- Ties the guide blocks and ball nut of a moving table together, and carries the table.
- Datum: middle of its underside; y is the travel.
- Below: two risers, 34 mm wide and 230 long, at x ±110, over rail blocks with M4 threads at x ±97 and ±123, y ±67 and ±93.
- Also below: the nut's housing, with M5 threads at x ±20, y -3 and 13.
- Above: a table held by six M5 screws at x ±70, y 0 and ±95, and placed by 6 mm pins at (0, ±90).
- Bellows with folds 18 mm deep hang on its front and rear edges. They must pass between the drive motor, whose top is 1.8 mm below the datum, and the table's underside.
- Thrust: 700 N running, 2,150 N with the motor stalled.
- 120 a year; dusty.

The bellows set the thickness. At 20 mm there are 21.8 mm between motor and table for 18 mm folds, which leaves 3.8 mm to share above and below.

The outline, 258 x 230 mm, covers both risers and matches their length. It is milled from 6061-T6 plate on a vacuum table. Every feature is cut from the top, so pins and screws keep their places relative to each other.

Sixteen M4 and four M5 screws go down into blocks and housing. Their counterbores are 16 mm deep, which leaves 4 mm under the heads and keeps the top flat for the table. The six table screws have threads through the full 20 mm.

The two dowel holes are reamed to 5.98 mm, so they grip the 6 mm pins. Stalled thrust is 2,150 / 4 = 540 N for each housing screw. Anodising finishes the plate.

CAD program (CadQuery, mm):

```python
"""Table saddle."""

import cadquery as cq

SCREW_16 = dict(d=16, lead=5, journal=12, end=10, bearing=28, body=28, flange=48, flats=40, circle=38, length=42, screw=5)
HOUSING_L = 32
HOUSING_SCREWS = [(x, y) for x in (-8, -24) for y in (-20, 20)]
RAIL_15 = dict(w=15, h=15, waist=11, pitch=60, screw=4, sink=5.3, top=28, gap=4.3, block=(61.4, 34), steel=39.4, holes=(26, 26), deep=5)
Y_RAIL_X = 110
Y_BLOCKS = 80
RISER_L = 230
Y_PLATE = (258, 20)
Y_PLATE_SINK = 16
DOWEL_D = 6
TABLE_SCREWS, TABLE_DOWELS = [(x, y) for x in (-70, 70) for y in (-95, 0, 95)], [(0, -90), (0, 90)]
Y_NUT = -HOUSING_L + SCREW_16["length"] / 2  # the flange's seat, from the table's middle
THREADS = {3: (0.5, 3.4, 6), 4: (0.7, 4.5, 7.5), 5: (0.8, 5.5, 9.5), 6: (1, 6.6, 11), 8: (1.25, 9, 14)}
LEAD_IN, PIN_GRIP = 0.5, 0.02  # dowel holes that hold their pin are reamed undersize


def pm(half, middle=0):
    return (middle - half, middle + half)


def grid(us, vs):
    return [(u, v) for u in us for v in vs]


def block_holes(rail, along, across):
    """The tapped holes of guide blocks at these places, as (along, across)."""
    return [p for a in along for c in across for p in grid(pm(rail["holes"][0] / 2, a), pm(rail["holes"][1] / 2, c))]


def swapped(points):
    return [(v, u) for u, v in points]


Y_BLOCK_HOLES = swapped(block_holes(RAIL_15, pm(Y_BLOCKS), pm(Y_RAIL_X)))
Y_HOUSING_HOLES = [(y, Y_NUT - x) for x, y in HOUSING_SCREWS]

DOWEL_HOLE = DOWEL_D - PIN_GRIP

saddle = (
    cq.Workplane("XY")
    .box(Y_PLATE[0], RISER_L, Y_PLATE[1], centered=(True, True, False))
    .faces(">Z")
    .workplane(origin=(0, 0, 0))
    .pushPoints(Y_BLOCK_HOLES)
    .cboreHole(THREADS[4][1], THREADS[4][2], Y_PLATE_SINK)
    .pushPoints(Y_HOUSING_HOLES)
    .cboreHole(THREADS[5][1], THREADS[5][2], Y_PLATE_SINK)
    .pushPoints(TABLE_SCREWS)
    .hole(5)
    .pushPoints(TABLE_DOWELS)
    .cskHole(DOWEL_HOLE, DOWEL_HOLE + 2 * LEAD_IN, 90)
)

result = saddle
```
